This is the longer half of the side wall on a 20 t shop cart's control side. Datum: x from the cart's middle, z from the floor.

- Closes the side from x = 245, where the other half butts on, to the end wall at x = -2175. The end wall's lower corner is at z = 272. The deck's underside is at z = 540.
- Inner face 980 mm from the centre line; the deck's edge is at 1000.
- A control cabinet, 710 x 292, centred at x 260, z 308, slides in from outside and rests on the wall.
- Charging socket, 25 x 55, centred at x -196, z 339, its mouth flush outside.
- Stop button at x -2080, z 470: 22 mm barrel, clamps 6 mm at most, nut 27 across flats.
- Lifting eye behind the wall at x -1555, z 490, reached from outside by a C-shaped hook.
- Wheel of 400 mm at x -1110, z 200. Its pin, with a 115 mm head, is drawn out sideways.
- Takes knocks from loads and trucks. 60 a year; the cutting table takes 3 x 1.5 m.

The wall needs many openings and must survive knocks, so it is one flat 10 mm S235 plate, laser cut and welded in. At 2420 mm long it fits the table.

The lower edge runs at z = 130 and rises over the last 275 mm to meet the end wall's corner. The wheel arch is about 680 mm wide at its rounded foot and its crown is at z = 402, which exposes the tyre and lets the pin out. Its flanks slope at 43° and 81°.

The cabinet's opening starts at x = -96. Its sill, at z = 162, is level with the cabinet's underside and carries it; side and top have 1 mm of play. The socket's slot, 35 x 75, leaves 5 mm at each side and 10 above and below.

A 10 mm wall is too thick for the stop button. A 50 mm recess, sunk from behind, leaves 5 mm to clamp and room for the nut. A 170 x 72 window gives the lifting hook access.

The model, in build123d:

```python
"""Long cabinet skirt. x is the brief's x, y is the height from the floor (the brief's z), and z runs outward from the wall's inner face."""

import math
from build123d import *

DECK_Z = 550
PLATE_T = 10  # deck, skirts, end plates and ribs
UNDER = DECK_Z - PLATE_T
SKIRT_SEAM = 245  # the other half is butt-welded on here, over a rib
END_X = 2185
END_IN = END_X - PLATE_T
SKIRT_Z, CORNER_Z, SKIRT_KNEE = 130, 272, 1900
ARCH_FEET, ARCH_FLANKS, ARCH_R, ARCH_FOOT_R = (715, 1330), (43, 81), 225, (100, 30)
POCKET_X, POCKET_Z, POCKET = 1575, 490, (170, 72, 15)
SLOT_AT, SLOT = (-196, 339), (35, 75, 6)
STOP_AT = (-2080, 470)
STOP_RECESS_D, STOP_PANEL_T = 50, 5  # sunk from behind, since a 22 mm button clamps 6 at most
ANTENNA_AT = (630, 470)  # outside the far skirt
PENDANT_AT, PENDANT_THREAD = (660, 370), 20  # the wired pendant's socket, outside the far skirt
BUTTON_HOLE = 22.5
BEAM_T = 25
WEB_TOP = UNDER - BEAM_T
VENT = (200, 80, 4)
VENT_X = 450
VENT_Z, VENT_SLOT, VENT_SLOTS = WEB_TOP - VENT[1] / 2, (23, 72, 4), 6
CABINET_AT, CABINET_W, CABINET_H = (260, 308), 710, 292
BASE = (Align.CENTER, Align.CENTER, Align.MIN)
CUT = Mode.SUBTRACT


def outline(corners, plane=Plane.XY):
    """A polygon; a corner (x, y, r) is rounded."""
    with BuildSketch(plane) as sketch:
        Polygon(*[c[:2] for c in corners], align=None)
        for x, y, *radius in corners:
            if radius:
                fillet(sketch.vertices().sort_by_distance((x, y, 0))[0], radius[0])
    return sketch.sketch


def through(places, d):
    with Locations(*places):
        Hole(d / 2)


def windows(places, w, h, r=0):
    with BuildSketch() as sketch, Locations(*places):
        RectangleRounded(w, h, r) if r else Rectangle(w, h)
    extrude(sketch.sketch, 100, both=True, mode=CUT)


def posts(places, d, z0, z1, mode=Mode.ADD):
    with Locations(*[(x, y, z0) for x, y in places]):
        Cylinder(d / 2, z1 - z0, align=BASE, mode=mode)


side = -1
cabinet = True

(inner, outer), (slope, steep) = ARCH_FEET, (math.tan(math.radians(a)) for a in ARCH_FLANKS)
rise = (outer - inner) / (1 / slope + 1 / steep)
arch = [(inner - 100, 0), (inner - 100, SKIRT_Z), (inner, SKIRT_Z, ARCH_FOOT_R[0]), (inner + rise / slope, SKIRT_Z + rise, ARCH_R),
        (outer, SKIRT_Z, ARCH_FOOT_R[1]), (outer + 100, SKIRT_Z), (outer + 100, 0)]
with BuildPart() as plate:
    extrude(outline([(SKIRT_SEAM, SKIRT_Z), (side * SKIRT_KNEE, SKIRT_Z), (side * END_IN, CORNER_Z), (side * END_IN, UNDER), (SKIRT_SEAM, UNDER)]), PLATE_T, dir=(0, 0, 1))
    extrude(outline([(side * x, *rest) for x, *rest in arch]), PLATE_T, both=True, mode=CUT)
    windows([(side * POCKET_X, POCKET_Z)], *POCKET)
    if side < 0:
        through([STOP_AT], BUTTON_HOLE)
        posts([STOP_AT], STOP_RECESS_D, 0, PLATE_T - STOP_PANEL_T, CUT)
    if not cabinet:
        windows([(side * VENT_X + (k - (VENT_SLOTS - 1) / 2) * (VENT_SLOT[0] + PLATE_T), VENT_Z) for k in range(VENT_SLOTS)], *VENT_SLOT)
    if not cabinet and side > 0:
        through([ANTENNA_AT], 12)
        through([PENDANT_AT], PENDANT_THREAD)
    if cabinet:
        windows([(CABINET_AT[0], CABINET_AT[1] + 0.5)], CABINET_W + 2, CABINET_H + 1)  # the cabinet rests on the sill
    if cabinet and side < 0:
        windows([SLOT_AT], *SLOT)

result = plate.part
```
